After each squeeze of a caulking gun this part swings the trigger open again through 45°, with at least 100 N·mm left in the open position and no more than 700 N·mm when closed. It sits round the trigger's 5 mm pivot rivet, between cheeks 14 mm apart, and bears on the handle's back wall about 49 mm from the pivot and inside the trigger about 34 mm from it. The wall passes 15.4 mm behind the pivot, there is no lubrication, and 200,000 a year are needed, each good for some 10,000 squeezes.

A torsion spring on the rivet fits the room and needs no anchor, since both legs only lie on their seats. It is coiled from 1.6 mm spring steel wire, stress relieved and blackened.

The coil has a mean diameter of 8.5 mm and about six and a quarter turns. With its long legs that gives some 340 N·mm per radian. Fitted 20° wound up, it holds the trigger open with about 120 N·mm; closed, at 65°, it gives about 385 N·mm. The wire then sees about 960 MPa in bending.

Closing the trigger winds the coil tighter. Its 6.9 mm bore leaves almost 1 mm all round the rivet, so it does not bind. The pitch is 1.7 mm, which leaves 0.1 mm between turns for the extra eighth of a turn. The coil is 12.3 mm long and fits between the cheeks.

The part in CadQuery (millimetres):

```python
"""Trigger spring, drawn as fitted with the trigger open, its legs 82° apart.

Coil it with the legs 102° apart, so that it goes in 20° wound up.
"""

from math import asin, atan2, cos, degrees, hypot, radians, sin, sqrt
import cadquery as cq

HANDLE_T = 1.2
BACK_X = -53.5
BACK_LEAN = 11
PIVOT = (-41.5, -25.5)
TRIGGER_OPEN = 36.5
MAIN_COIL = dict(wire=1.6, r=4.25, pitch=1.7, turns=6)
MAIN_SEAT = (30, 16.8)
BACK_SEAT = -70


def polar(r, angle, origin=(0, 0)):
    return origin[0] + r * cos(radians(angle)), origin[1] + r * sin(radians(angle))


def turned(point, angle, origin=(0, 0)):
    return polar(point[1], angle + 90, polar(point[0], angle, origin))


def on_back(up, ahead=0):
    """A point measured along the handle's back from the rod, and ahead of it."""
    return turned((ahead, up), -BACK_LEAN, (BACK_X, 0))


def tangent(centre, point, r):
    """Direction and length of the line to point that has centre at r on its left."""
    dx, dz = point[0] - centre[0], point[1] - centre[1]
    return degrees(atan2(dz, dx) + asin(r / hypot(dx, dz))), sqrt(dx * dx + dz * dz - r * r)


TRIGGER_ANGLE = TRIGGER_OPEN - 90
MAIN_SPRING = dict(MAIN_COIL, first=tangent(PIVOT, turned(MAIN_SEAT, TRIGGER_ANGLE, PIVOT), -MAIN_COIL["r"]),
                   last=tangent(PIVOT, on_back(BACK_SEAT, HANDLE_T + MAIN_COIL["wire"] / 2), MAIN_COIL["r"]))


def winding(r, pitch, turns, first, last, **_):
    """A spring's wound angle, and the two tips of its legs."""
    wrap = 360 * turns + (last[0] - first[0] - 180) % 360
    half = pitch * wrap / 720
    return wrap, (*turned((first[1], r), first[0]), -half), (*turned((last[1], -r), last[0]), half)


def make_spring(wire, r, pitch, turns, first, last):
    wrap, start, end = winding(r, pitch, turns, first, last)
    start, end = cq.Vector(*start), cq.Vector(*end)
    helix = cq.Wire.makeHelix(pitch, pitch * wrap / 360, r, center=cq.Vector(0, 0, start.z))
    coil = helix.rotate(cq.Vector(0, 0, 0), cq.Vector(0, 0, 1), first[0] + 90).Edges()[0]
    line = cq.Wire.assembleEdges([
        cq.Edge.makeLine(start, coil.startPoint()),
        coil,
        cq.Edge.makeLine(coil.endPoint(), end),
    ])
    return (
        cq.Workplane(cq.Plane(origin=start, normal=coil.startPoint() - start))
        .circle(wire / 2)
        .sweep(cq.Workplane(obj=line), isFrenet=True, transition="transformed")
    )


result = make_spring(**MAIN_SPRING)
```
